A bow motor rides on a rocker, and this part holds the felt pad that stops the motor's tail when the rocker is fully lifted; five are needed a year. Measured from the rocker's pivot on the front of an upright frame plate, two M3 clearance holes lie 31 and 41 mm along and 0.7 mm below, and the pad (14 × 10 × 2 mm) must end 62 mm along, 8 to 18 mm out from the plate, with its top 0.8 mm above the pivot. At that moment the motor's underside slopes down toward the tail at 9 degrees and lands with up to 2 N, while the rocker's own tail sweeps a 24 mm radius about the pivot.

The pad has to sit low at the far end, yet the part needs enough height for M3 threads in its back edge. A 6 mm aluminium flat bar gives the threads room, so I saw 36 mm from bar 18 mm wide and mill a step 16 mm long and 3.5 mm deep where the pad goes. Without the step the pad would stand 3.5 mm too high and cut the lift short.

The high part ends 46 mm from the pivot. There the sloping motor is still about 1 mm above it. The bar starts at 26 mm, outside the rocker's sweep.

Under the step 2.5 mm of metal remains. The motor lands on the pad's far end, so 2 N acts 16 mm beyond the step's edge and the bending stress is 32 / (18 × 2.5² / 6), under 2 MPa. Two blind M3 threads, 7 mm deep and 10 mm apart, hold the bar from behind and stop it turning.

The part in build123d (millimetres):

```python
"""Shelf. x runs along the plate toward the motor's tail, y up and z out from the plate; the origin is on the plate's front, 26 mm along and 0.7 mm below the rocker's pivot."""

from functools import cache
from math import cos, radians, tan
from build123d import *

WIRE_D = 0.45  # the wire that is bowed; heights such as SHELF_TOP and BOW_MOTOR_Z count from its axis
PITCH = {1.6: 0.35, 2: 0.4, 2.5: 0.45, 3: 0.5, 4: 0.7, 6: 1}
PILOT_PAST = 1.5  # tap drill beyond a blind thread
CAN_D = 24.4
PIVOT = (28, 19)
LIFT = 9
ARM_THREAD = 7
SHELF_X, SHELF_L, SHELF_W, SHELF_T, SHELF_TOP = 54, 36, 18, 6, 21.3
SHELF_STEP_L = 16
FELT_T = 2
SHELF_SCREWS = [(SHELF_X + s, SHELF_TOP - SHELF_T / 2) for s in (5, 15)]
HAIR_DROP = 20
CORD_RISE = 15
HAIR_T = 1
HAIR_Z = (WIRE_D + HAIR_T) / 2
BOW_Z = HAIR_Z + HAIR_DROP
CORD_Z = BOW_Z + CORD_RISE
CAPSTAN_D = 12
BOW_MOTOR_Z = CORD_Z + CAPSTAN_D / 2
FELT_TOP = PIVOT[1] + (BOW_MOTOR_Z - CAN_D / 2 - PIVOT[1]) / cos(radians(LIFT)) - (SHELF_X + SHELF_L - PIVOT[0]) * tan(radians(LIFT))
SHELF_STEP = SHELF_TOP - FELT_TOP + FELT_T


@cache
def blind_thread(d, depth):
    """A tapped hole down from z = 0, with its tap drill beyond."""
    core, end = (d - PITCH[d]) / 2, depth + PILOT_PAST
    with BuildPart() as hole:
        with BuildSketch(Plane.XZ):
            Polygon((0, 0), (0, -end - core * tan(radians(31))), (core, -end), (core, -depth), (d / 2, -depth), (d / 2, 0), align=None)
        revolve(axis=Axis.Z)
    return hole.part


def facing(point, way):
    """A place on a face that looks that way."""
    return Location(Plane(origin=point, z_dir=way))


with BuildPart() as shelf:
    Box(SHELF_L, SHELF_T, SHELF_W, align=(Align.MIN, Align.CENTER, Align.MIN))
    with Locations((SHELF_L, SHELF_T / 2)):
        Box(SHELF_STEP_L, SHELF_STEP, SHELF_W, align=(Align.MAX, Align.MAX, Align.MIN), mode=Mode.SUBTRACT)
    with Locations(*[facing((x - SHELF_X, 0, 0), (0, 0, -1)) for x, _ in SHELF_SCREWS]):
        add(blind_thread(3, ARM_THREAD), mode=Mode.SUBTRACT)

result = shelf.part
```
